Half of a ball launcher's head, 20,000 a year, joins its mate on the plane through the barrel's axis. With x forward of the tilt axis and y above the barrel's axis, the mate's 6 mm bosses for 2.9 mm screws stand 1 mm past the joint at (44, ±37.5) and (107.5, ±33.5); the head rolls ±90° on a 48 mm tube (x = 15 to 42) behind a 54 mm ring (to 54), against a fixed 8 mm wide lug pointing down at radius 32.5 to 35.5; a 5 x 13 mm plunger lies at y = 26.8 from x = 15.2; and a 55 mm muzzle ring has a 57.8 mm flange at 111.7. Wheels 50 x 13 mm turn at (78, ±43.25), squeezing 40 to 40.6 mm balls with 42 N, and this half carries the upper one's motor: 27.7 x 38 mm, bush 2.5 mm proud, M2.5 holes 16 mm apart, with a screwed cap behind.

The squeeze bends the motor's shaft, so the motor must sit close to its wheel. I sink its face to 10.5 mm from the joint, which puts the wheel's middle 8 mm from the bush. The 2.5 mm floor between them still clears the wheel by 1.5 mm. The two motor screws stand in line with the ball's push and hold the motor by its face, with its 10 mm bush in a 10.2 mm hole in the floor: the round pod only encloses its body, 0.15 mm clear at the floor and 0.5 mm at the mouth. The push acts 10.5 mm from the motor's face, so it tilts the motor and pulls the screw farther from the barrel with about 42 x 10.5 / 16 = 28 N, which is little for M2.5.

The shell is moulded in ABS with 2.5 mm walls. Split on the barrel's axis, it draws straight, and the pod is cored from outside.

Ribs inside trap the plunger, bear against the 54 mm ring and hold the muzzle ring's flange, so plunger and muzzle ring need no screws. One more rib runs along the barrel 20.8 mm from its axis and centres the ball sideways. A pad outside meets the lug at the end of the roll. The four head screws sit in sunk wells, whose sockets take the mate's bosses and line up the halves.

The model, in CadQuery:

```python
"""Near head shell."""

import math
import cadquery as cq

WALL, RIB = 2.5, 2.0
DRAFT = 1.0
FINE_DRAFT = 0.6
LAND = 2.8
PILOT_D, CLEAR_D, BOSS_D = 2.4, 3.3, 6.0
WELL_D, WELL_WALL = 6.4, 1.6  # sunk screws
SPIGOT_H, SEAT = 1.0, 3.5  # a boss enters its mate's well, and the screw's head lies this far from the seam
TUBE_D = 48
DETENT_R = 26.8
PLUNGER_D = 5
PLUNGER_L = 13
PLUNGER_AT = 15.2
STOP_R, STOP_W, STOP_L = 35, 8, 5
BARREL_R, BARREL_START, BARREL_END, HOUSING_HALF, HOUSING_TOP, HOUSING_FRONT = 32, 15.4, 116, 18, 73, 113
FACE_AT, FACE_RISE = 111.5, 44  # the oval face that blends the barrel into the wheels' housing
RING_START = 42
RING_L = 12
BORE_D = 42
WHEEL_AT = 78
WHEEL_D = 50
WHEEL_GAP = 36.5
HEAD_SCREWS = ((44, 37.5), (107.5, 33.5))
MOTOR_D = 27.7
MOTOR_HOLES = 16
MOTOR_Z = 10.5  # the motor is sunk into the housing, so that its front bush lies 8 from the wheel's middle
POD_D = 34
POD_SEAM = 44
POD_SPIGOT_D = 31.2
POD_SCREW_R = 20
MUZZLE_D = 55
MUZZLE_START = 111.7


def lean(height, angle=DRAFT):
    """What a drafted wall gives way over a height."""
    return height * math.tan(math.radians(angle))


WHEEL_RISE = (WHEEL_D + WHEEL_GAP) / 2
BEARING_R = TUBE_D / 2 + 0.2


def peg(d, z0, z1, angle=DRAFT, at=(0, 0)):
    """A boss or a core pin: d across at z0, drafted toward z1."""
    height = abs(z1 - z0)
    base, up = cq.Vector(*at, z0), cq.Vector(0, 0, 1 if z1 > z0 else -1)
    if angle:
        return cq.Solid.makeCone(d / 2, d / 2 - lean(height, angle), height, base, up)
    return cq.Solid.makeCylinder(d / 2, height, base, up)


def slab(x0, x1, y0, y1, z0, z1, angle=DRAFT):
    """A rib or a window: the rectangle at z0, drafted toward z1."""
    length, width, height = x1 - x0, y1 - y0, abs(z1 - z0)
    inset = lean(height, angle)
    plane = cq.Plane(
        origin=((x0 + x1) / 2, (y0 + y1) / 2, z0),
        xDir=(1, 0, 0),
        normal=(0, -1 if z1 > z0 else 1, 0),
    )
    return cq.Workplane(plane).wedge(
        length, height, width, inset, inset, length - inset, width - inset, centered=(True, False, True)
    )


def housing(inset=0.0):
    """Half of the wheels' housing, drafted from the seam."""
    top, front, rear = HOUSING_TOP - inset, HOUSING_FRONT - inset, 30 + inset / math.sin(math.radians(60))
    crest = rear + lean(top - 24, 30)
    plan = (
        cq.Sketch()
        .polygon([(rear, -24), (crest, -top), (front, -top), (front, top), (crest, top), (rear, 24), (rear, -24)])
        .vertices(">Y or <Y")
        .fillet(28 - inset)
    )
    return cq.Workplane("XY").placeSketch(plan).extrude(HOUSING_HALF - inset, taper=DRAFT)


def barrel(radius, start, end):
    """Half a cylinder along x, with draft on its ends."""
    return cq.Workplane("YZ").circle(radius).extrude(200).intersect(slab(start, end, -50, 50, 0, 50, FINE_DRAFT))


head_screws = [(u, side * v) for u, v in HEAD_SCREWS for side in (-1, 1)]

# The shell with the screws' wells carries the upper motor
motor = (WHEEL_AT, WHEEL_RISE)
inner, seat_at = BARREL_R - WALL, PLUNGER_AT + PLUNGER_L

oval = (
    cq.Workplane("YZ", origin=(FACE_AT - 1, 0, 0))
    .ellipse(FACE_RISE, BARREL_R + 0.5)
    .extrude(WALL + 2)
    .intersect(slab(FACE_AT, FACE_AT + WALL + 0.3, -50, 50, 0, 50, FINE_DRAFT))
)
shell = (
    housing()
    .faces(">Z")
    .edges()
    .fillet(2.5)
    .union(barrel(BARREL_R, BARREL_START, BARREL_END))
    .union(oval)
    .union(slab(BARREL_START + 0.6, BARREL_START + STOP_L, STOP_W / 2, STOP_W, BARREL_R - 1.5, STOP_R, FINE_DRAFT))  # roll stop
    .union(peg(POD_D, HOUSING_HALF - 1, POD_SEAM, FINE_DRAFT, motor))
    .union(peg(POD_SPIGOT_D, POD_SEAM, POD_SEAM + 2, FINE_DRAFT, motor))
    .union(peg(POD_SPIGOT_D - 2 * lean(2, FINE_DRAFT), POD_SEAM + 2, POD_SEAM + LAND, 22, motor))
    .cut(peg(MOTOR_D + 0.3, MOTOR_Z, POD_SEAM + LAND, -FINE_DRAFT, motor))
)

# Boss for the cap's screw, webbed to the pod
x, y = WHEEL_AT - POD_SCREW_R, motor[1]
shell = (
    shell.union(peg(BOSS_D, POD_SEAM, HOUSING_HALF - 1, -FINE_DRAFT, (x, y)))
    .union(slab(x + 2, x + POD_SCREW_R - POD_D / 2 + 1, y - 0.9, y + 0.9, POD_SEAM, HOUSING_HALF - 1, -FINE_DRAFT))
    .cut(peg(PILOT_D, POD_SEAM, POD_SEAM - 14, FINE_DRAFT, (x, y)))
)
for at in head_screws:
    shell = shell.cut(peg(WELL_D, SEAT, BARREL_R, -DRAFT, at))

pod_floor = peg(MOTOR_D + 0.3 + 2 * RIB, MOTOR_Z - WALL, BARREL_R, -FINE_DRAFT, motor)
shell = shell.cut(housing(WALL).cut(pod_floor))
shell = shell.cut(barrel(inner, BARREL_START + WALL, MUZZLE_START + 2.2).cut(pod_floor))

# Ribs: guide and seat of the detent's plunger, shoulder of the throat ring, back of the muzzle ring
room = barrel(inner + 1, 0, 150).union(housing(WALL - 1))
for front, half in (
    (seat_at - 4, BARREL_R),
    (seat_at + RIB - 0.3, BARREL_R),
    (RING_START - 0.25, HEAD_SCREWS[0][1]),
    (MUZZLE_START - 0.35, HEAD_SCREWS[1][1]),
):
    shell = shell.union(slab(front - RIB + 0.3, front, -half, half, 0, 50, -FINE_DRAFT).intersect(room))

plunger = cq.Solid.makeCylinder(
    PLUNGER_D / 2 + 0.05, PLUNGER_L + 1, cq.Vector(seat_at, DETENT_R, 0), cq.Vector(-1, 0, 0)
)
shell = (
    shell.cut(barrel(BEARING_R, 0, 150))
    .cut(barrel(MUZZLE_D / 2 + 0.1, MUZZLE_START + 1, 150))
    .union(slab(RING_START + RING_L + 6, MUZZLE_START - 1, -0.8, 0.8, BORE_D / 2 - 0.2, inner + 1, -DRAFT))  # centres the ball
    .cut(plunger)
    .cut(slab(BARREL_START - 1, seat_at - 1, BEARING_R - 1, DETENT_R, 0, 1.6, 0))
)

# The motor's two screws lie in line with the ball's push
shell = shell.cut(peg(10.2, MOTOR_Z - WALL, MOTOR_Z, 0, motor))
for side in (-1, 1):
    shell = shell.cut(peg(2.9, MOTOR_Z - WALL, MOTOR_Z, 0, (motor[0], motor[1] + side * MOTOR_HOLES / 2)))

# Sunk seats for the screws
for at in head_screws:
    shell = shell.union(peg(WELL_D + 2 * WELL_WALL, 0, HOUSING_HALF - 1, -DRAFT, at))
for at in head_screws:
    shell = (
        shell.cut(peg(WELL_D, SEAT, HOUSING_HALF, -DRAFT, at))
        .cut(peg(CLEAR_D, 0, SEAT, 0, at))
        .cut(peg(BOSS_D + 0.4, 0, SPIGOT_H, 0, at))
    )

result = shell.mirror("XY")
```
